After a servo motor's stator is wound, every slot holds the sides of two coils that belong to different phases, with a 2 mm gap between them along the slot's middle. Something must keep the phases apart and stop wires from falling through the 2.4 mm slot mouth toward the rotor. It is pushed in endwise through a lined slot. The free space inside the liner is 5.1 mm wide at a radius of 24.55 mm and ends at 39.8 mm. The core is 108 mm long, its liners 115 mm. Resin must still flow into the gap, and copper may reach 130 °C. Yearly quantity: 60,000, twelve to a motor.

One T-shaped profile answers both needs. Its head, 4.6 mm wide, covers the 2.4 mm mouth from behind and cannot pass through it. Its web stands between the coils and ends at 39.5 mm, just short of the liner's bottom.

Head and web are both 0.6 mm thick. In the 2 mm gap that leaves 0.7 mm on each side of the web for resin, and the head has about 0.2 mm of play at each side for pushing in. In depth the liner leaves about 15.33 mm between its lips and its bottom. A web that reached the bottom would make the wedge 15.25 mm deep, with only 0.08 mm of play. An extruded profile of this depth can vary by 0.1 mm or more, so some wedges would jam. With its web ending at 39.5 mm the wedge is 14.95 mm deep and has 0.38 mm of play; the gap of under 0.4 mm at the bottom is still too narrow for the 0.51 mm wire.

The length is 120 mm, 6 mm beyond the core at each end, so the phases stay apart where the coils begin to turn. PPSU stands the heat, and a constant section can be extruded and cut.

CAD program (CadQuery, mm):

```python
"""Slot wedge."""

import cadquery as cq

PACKS = 3
PACK = 36
CORE = PACKS * PACK
SLOT_TO = 40.3
LINER_T = 0.5
WEDGE_FROM, WEDGE_W, WEDGE_T, WEDGE_LENGTH = 24.55, 4.6, 0.6, CORE + 12
WEDGE_PLAY = 0.3  # the web ends short of the liner's bottom, for the extrusion's tolerance


def wedge():
    """A T: its head shuts the slot's mouth, and its web stands between the two phases."""
    base = cq.Workplane("XY", origin=(WEDGE_FROM, 0, 0))
    head = (
        base.box(WEDGE_T, WEDGE_W, WEDGE_LENGTH, centered=(False, True, False))
        .edges("|Z")
        .fillet(0.2)
    )
    web = base.box(
        SLOT_TO - LINER_T - WEDGE_PLAY - WEDGE_FROM,
        WEDGE_T,
        WEDGE_LENGTH,
        centered=(False, True, False),
    )
    return head.union(web)


result = wedge()
```
